A drone lands on legs that plug up into a box beam inside each boom. Something must stop the leg's socket from sliding further up, and fill the space between beam and fairing there.

Datum: the beam's underside, midway between two M5 screws that come up into small-headed rivet nuts in the beam, 58 mm ahead and behind.

1. The beam is 50 mm wide. The fairing's inside lies 9.5 mm below it. It curves in toward the bottom: it is 5.1 mm outside the beam's flanks at the underside, and 9.3 mm outside them 8 mm higher.
2. The socket leans forward 16.4 degrees going up. Its 15.9 mm shank runs on into the beam. Its 21 mm collar must stop with its top face 5.4 mm below the beam, 19.8 mm ahead.
3. Landing pushes it up with 650 N.
4. A battery strap, 20 × 1.2 mm, passes round the beam and the 52 mm wide battery above it, 40 mm behind.
5. Four 2.9 mm tapping screws enter square to the fairing, 23 mm behind and 42 mm ahead, 8 mm below the beam's underside and 22.7 mm to each side.

We need 120 a year.

A slanted stop, a curved underside and a strap passage meet here in one small space. Sintered PA12 makes them together, and 120 a year would not pay for a mould.

The block is 140 mm long, fills the gap under the beam and reaches 8 mm up its flanks, so it cannot shift sideways. The socket's hole is stepped: 21.6 mm for the collar, then 16.6 mm for the shank. The step is square to the leaning axis and takes the thrust on a ring of 130 mm², at 650/130 = 5 MPa. Behind that ring lies a little over 2 mm of nylon at its thinnest, backed by the beam, so it is squeezed and not bent.

A groove 22 mm wide lets the strap pass under and beside the beam with 0.3 mm to spare. The M5 screws have 5.5 mm clearance holes, and the tapping screws have 2.3 mm pilots.

The heads of the M5 rivet nuts stand about 0.5 mm below the beam, and the block leaves 0.15 mm there. With plain holes it would rest on the two heads, about 0.35 mm too low. So each M5 hole has a recess at its top, 9 mm wide and 1 mm deep.

The model, in OpenSCAD:

```openscad
/* Leg block. It is the end stop of the leg's socket, and lets the battery's strap pass under the keel, which is the box beam.

The origin lies on the boom's axis, 33 above the brief's datum; x points forward, z up.
The shell is the brief's fairing. FAIRING_X and FAIRING_SCREWS are the ends of the block and its M5 screws. */

$fn = 96;

eps = 0.01;
SIDES = [-1, 1];
BOND = 0.12;
CLEAR_5 = 5.5;
BITE_2_9 = 2.3;  // pilot hole of a tapping screw
BOOM_Z = 312;
BOOM_SKIN = 1.5;
BOOM = [39, 44, 3.2];  // half width, depth below the axis and exponent of the superellipse
KEEL_W = 50;
KEEL_Z = -33;  // underside of the keel
PACK_W = 52;
STRAP_X = 438;
STRAP_W = 20;
STRAP = 1.2;
LEG_TOP = [482, 220];
LEG_FOOT = [419, 6];
FAIRING_X = [408, 548];
FAIRING_SCREWS = [420, 536];
NUT_HEAD = [9, 1];  // width and depth of the recess for an M5 rivet nut's head
SADDLE_SCREWS = [455, 520];
SADDLE_SCREW_Z = -41;
LEG_L = 226;
SOCKET_D = 16;
SOCKET_DOWN = 113;
SOCKET_BORE = 60;
SOCKET_COLLAR_D = 21;
DRAFT = 0.045;

middle = (FAIRING_X[0] + FAIRING_X[1]) / 2;
length = FAIRING_X[1] - FAIRING_X[0];
leg_run = LEG_TOP - LEG_FOOT;
LEG_UP = leg_run / norm(leg_run);
SOCKET_STOP = LEG_FOOT - [0, BOOM_Z] + LEG_UP * (LEG_L - SOCKET_BORE + SOCKET_DOWN);  // where a leg socket's collar bears on the leg block

// The port flank of the boom below its axis, or of the room inside a wall.
function boom_side(z, wall = 0) =
    let (half = BOOM[0] - wall, under = BOOM[1] - wall, n = BOOM[2])
    (half - DRAFT * min(1, half / under) * abs(z)) * pow(1 - pow(abs(z) / under, n), 1 / n);

// The lower half of the boom's section; its legs lean in.
module boom_outline(wall) {
    polygon([for (k = [0:180])
        let (z = -(BOOM[1] - wall) * pow(sin(k), 2 / BOOM[2]))
        k == 90 ? [0, z] : [sign(cos(k)) * boom_side(z, wall), z]]);
}

// What lies between the keel and the lower shell, up to a height.
module keel_saddle(length, top) {
    rotate([90, 0, 90])
        linear_extrude(length, center = true)
            difference() {
                boom_outline(BOOM_SKIN + BOND);
                translate([-50, top]) square([100, 60]);
                translate([-KEEL_W / 2 - 0.15, KEEL_Z - 0.15]) square([KEEL_W + 0.3, 60]);
            }
}

module fairing_screw_holes() {
    for (x = FAIRING_SCREWS) translate([x - middle, 0, 0]) {
        translate([0, 0, -50]) cylinder(d = CLEAR_5, h = 20);
        translate([0, 0, KEEL_Z - 0.15 - NUT_HEAD[1]]) cylinder(d = NUT_HEAD[0], h = 5);
    }
}

module socket_hole() {
    translate([SOCKET_STOP[0] - middle, 0, SOCKET_STOP[1]])
        rotate([0, atan2(LEG_UP[0], LEG_UP[1]), 0]) {
            translate([0, 0, -eps]) cylinder(d = SOCKET_D + 0.6, h = 20 + eps);
            translate([0, 0, -12]) cylinder(d = SOCKET_COLLAR_D + 0.6, h = 12);
        }
}

module strap_slot(r = 4.5) {
    half = PACK_W / 2 + STRAP + 0.3;
    bottom = KEEL_Z - STRAP - 0.3;
    translate([STRAP_X - middle, 0, 0])
        rotate([90, 0, 90])
            linear_extrude(STRAP_W + 2, center = true)
                offset(r = r) offset(delta = -r)
                    translate([-half, bottom]) square([2 * half, -bottom]);
}

// Holes square to the boom's skin.
module seat_holes(d, depth, start = 3) {
    z = SADDLE_SCREW_Z;
    slope = boom_side(z + 0.5) - boom_side(z - 0.5);
    for (x = SADDLE_SCREWS, side = SIDES)
        translate([x - middle, side * boom_side(z), z])
            rotate([-side * (90 + atan(slope)), 0, 0])
                translate([0, 0, -depth]) cylinder(d = d, h = depth + start);
}

difference() {
    keel_saddle(length, KEEL_Z + 8);
    fairing_screw_holes();
    socket_hole();
    strap_slot();
    seat_holes(BITE_2_9, 10);
}
```
